Cross member closing the rear of a 10 t skate's chassis. A hinged battery box follows behind it. Datum: floor and centreline.

- It spans between side plates with inner faces at ±300. Each pushes up with as much as 20 kN.
- A deck covers its top edge, at height 140, out to ±178.
- Lengthwise walls end here, located by tenons 30 high at height 91: 10 thick centred on ±137, and 6 thick from ±195 to ±201.
- Two hitch lugs, 10 thick and 24 high, pass through at ±250, height 85.
- Two plugs pass through at height 88: 37 × 16 at +31, and Ø24 at −32. They move 5 mm up or down with the box, and drop about 16 mm when it is unhitched and drawn back.
- Top covers take M5 screws at ±188. Belly covers, at height 42, take M5 at ±100, ±148 and ±168.
- 300 a year.

This is a beam first and a bulkhead second. The side plate's 20 kN acts 127 mm outside the deck's edge. On a section 10 thick and 98 high that gives 2.54 kN m / 16,000 mm³, about 160 MPa, and about 190 MPa at the cover screw's hole, 10 mm further out. The stress is highest under the plug windows. The thick walls hold the plate down at ±137, so between them the moment is 20 kN × 168 mm = 3.36 kN m. The windows leave a strip 17 high below them, 90 mm under the deck: it is pulled with 37 kN, about 220 MPa. S355 plate of 10 mm, which yields at 355 MPa, carries it.

Laser cutting makes the outline and every opening in one pass. The wall slots are 30.2 high, 10.2 wide for the thick walls and 7.2 for the thin ones. The lug slots are 10.2 × 24.2. They place the parts for welding; the thin walls are set against their slots' inner edges.

The plugs get two separate windows, 52 and 36 wide, both 50 high and centred at 84. That is low enough for the 16 mm drop, and a 19 mm post remains between them. Their corners have a 10 mm radius.

The cover screws go straight into the plate's edges, in M5 threads 11 mm deep, so no brackets need welding on.

The model, in CadQuery:

```python
"""Rear plate, drawn lying flat: x runs to the skate's left from the centreline, y up from the floor, z forward from the rear face."""

from math import radians, tan
import cadquery as cq

SIDES = (1, -1)  # left, right
HALF_W = 310
PLATE = 10
WALL_TOP = 140
END_BOTTOM = 42
INNER_X = 132  # inner face of the inner walls
GEAR_WALL_X = 195
GEAR_WALL_T = 6
TENON_Z = 91
TENON_H = 30
SLOT_PLAY = 0.2
NARROWEST_SLOT = 7.2
GUARD_SCREW_X = (148, 168)
TRAY_SCREW_X = 100
COVER_SCREW_X = (188, HALF_W - PLATE / 2)
COVER_TAP_DEPTH = 11
EDGE_DRILL_DEPTH = COVER_TAP_DEPTH + 3
POWER_X = 31
CONTROL_X = -32
PLUG_WINDOWS, PLUG_WINDOW_H, PLUG_WINDOW_Z = ((POWER_X, 52), (CONTROL_X, 36)), 50, 84
HITCH_X = 250
HITCH_Z = 85
LUG_H = 24

END_EDGE_TAPS = [(side * COVER_SCREW_X[0], WALL_TOP, PLATE / 2) for side in SIDES]
GUARD_TAPS = [(side * x, END_BOTTOM, PLATE / 2) for side in SIDES for x in GUARD_SCREW_X]
TRAY_TAPS = [(side * TRAY_SCREW_X, END_BOTTOM, PLATE / 2) for side in SIDES]


def slots(x, y, wide, high):
    """Cutters for a pair of slots through the plate, one on each side."""
    return (
        cq.Workplane("XY")
        .pushPoints([(side * x, y) for side in SIDES])
        .rect(wide, high)
        .extrude(PLATE)
    )


def edge_tap(point, way=1):
    """Cutter for a drilled hole with its point and thread; way: 1 in a top edge, -1 in a bottom edge."""
    drill_r, tap_r = 4.2 / 2, 5 / 2
    tip = EDGE_DRILL_DEPTH + drill_r / tan(radians(59))
    return (
        cq.Workplane("XY", origin=point)
        .polyline([
            (0, 0),
            (tap_r, 0),
            (tap_r, -way * COVER_TAP_DEPTH),
            (drill_r, -way * COVER_TAP_DEPTH),
            (drill_r, -way * EDGE_DRILL_DEPTH),
            (0, -way * tip),
        ])
        .close()
        .revolve(360, (0, 0), (0, 1))
    )


plate = (
    cq.Workplane("XY")
    .box(2 * (HALF_W - PLATE), WALL_TOP - END_BOTTOM, PLATE, centered=(True, False, False))
    .translate((0, END_BOTTOM, 0))
)

for x, thick in ((INNER_X, PLATE), (GEAR_WALL_X, GEAR_WALL_T)):  # mortises, filled by plug welds
    wide = max(thick + SLOT_PLAY, NARROWEST_SLOT)
    plate = plate.cut(slots(x + (wide - SLOT_PLAY) / 2, TENON_Z, wide, TENON_H + SLOT_PLAY))

plate = plate.cut(slots(HITCH_X, HITCH_Z, PLATE + SLOT_PLAY, LUG_H + SLOT_PLAY))

# windows that pass the box's two plugs as it swings, and as it stands on its feet
for x, wide in PLUG_WINDOWS:
    plate = plate.cut(
        cq.Workplane("XY")
        .box(wide, PLUG_WINDOW_H, PLATE, centered=(True, True, False))
        .edges("|Z")
        .fillet(10)
        .translate((x, PLUG_WINDOW_Z, 0))
    )

for point in END_EDGE_TAPS:
    plate = plate.cut(edge_tap(point))
for point in GUARD_TAPS + TRAY_TAPS:
    plate = plate.cut(edge_tap(point, -1))

result = plate
```
